A small motor slowly turns the strands on top of a massage robot, and this part takes its power into the gear train. The shaft is 1.5 mm steel, with a straight knurl standing 0.03 mm proud, and ends 4.6 mm from the motor's face. A gearbox floor fills the first 1.2 mm. The gear to be driven is acetal and has 34 teeth of module 0.5 with a 20 degree pressure angle, each 0.1 mm thinner than standard to give the mesh its backlash. It lies between 1.5 and 3.5 mm from the motor's face, and its axis is 10.88 mm away. It should turn 3.5 to 4 times slower than the motor, which runs at 4,300 rpm under load and can give 1.1 mN m. One goes into each robot, 20,000 a year.

Nine teeth give 34 / 9 = 3.8 to 1. A standard 9-tooth profile is undercut and thin at the root, so I shift it outward by 0.3 module. This also brings the mesh out to the 10.88 mm centres, and leaves about 1 mm of material between the bore and the tooth roots.

The load is tiny: 1.1 / 2.25 = 0.5 N at the teeth. Acetal can be moulded complete, teeth and bore in one shot. The gear is acetal too, and such a pair tends to squeak and wear when it runs dry, so the teeth get a little grease made for plastic gears at assembly.

The 1.47 mm bore is a light press on the shaft, and the knurl cuts in and stops it creeping round. The pinion is 2.8 mm long. Pressed on to 1.3 mm from the motor's face, it clears the floor by 0.1 mm and covers the gear's 2 mm face with some to spare at both ends.

The model, in FreeCAD:

```python
"""Motor pinion. z = 0 is its end toward the motor, 1.3 mm from the motor's face, and has the bore's lead-in."""

import math
import FreeCAD as App
import Part
from FreeCAD import Vector

MODULE = 0.5
PINION_TEETH = 9
PINION_SHIFT = 0.3
GEAR_W = 2.0
PRESS = 0.03


def polar(r, degrees):
    return Vector(r * math.cos(math.radians(degrees)), r * math.sin(math.radians(degrees)), 0)


SMALL_SHAFT_D = 1.5


def hole(d, mouth, end, lead):
    """A cored hole along z, with a lead-in at its mouth."""
    bore = Part.makeCylinder(d / 2, end - mouth, Vector(0, 0, mouth))
    tip = d / 2 - 0.1
    depth = lead + 0.1
    return bore.fuse(Part.makeCone(tip + depth, tip, depth, Vector(0, 0, mouth)))


def teeth(count, shift):
    """A spur gear's outline, 20 degrees pressure angle, with a tooth on +x."""
    pitch, pressure = MODULE * count / 2, math.radians(20)
    base, root, tip = pitch * math.cos(pressure), pitch - MODULE * (1.25 - shift), pitch + MODULE * (1 + shift)
    involute = lambda a: math.tan(a) - a
    thick = MODULE * (math.pi / 2 + 2 * shift * math.tan(pressure))
    half = lambda r: math.degrees(thick / 2 / pitch + involute(pressure) - involute(math.acos(min(base / r, 1))))
    foot = root if base - root < 0.2 else base
    middle = foot + 0.45 * (tip - foot)
    edges = []
    for k in range(count):
        a = k * 360 / count
        if foot > root:
            edges.append(Part.LineSegment(polar(root, a - half(root)), polar(foot, a - half(foot))).toShape())
        edges.append(Part.Arc(*[polar(r, a - half(r)) for r in (foot, middle, tip)]).toShape())
        edges.append(Part.LineSegment(polar(tip, a - half(tip)), polar(tip, a + half(tip))).toShape())
        edges.append(Part.Arc(*[polar(r, a + half(r)) for r in (tip, middle, foot)]).toShape())
        if foot > root:
            edges.append(Part.LineSegment(polar(foot, a + half(foot)), polar(root, a + half(root))).toShape())
        edges.append(Part.LineSegment(polar(root, a + half(root)), polar(root, a + 360 / count - half(root))).toShape())
    return Part.Face(Part.Wire(edges))


pinion = teeth(PINION_TEETH, PINION_SHIFT).extrude(Vector(0, 0, GEAR_W + 0.8))
pinion = pinion.cut(hole(SMALL_SHAFT_D - PRESS, 0, GEAR_W + 0.8, 0.2))

result = pinion
Part.show(result)
```
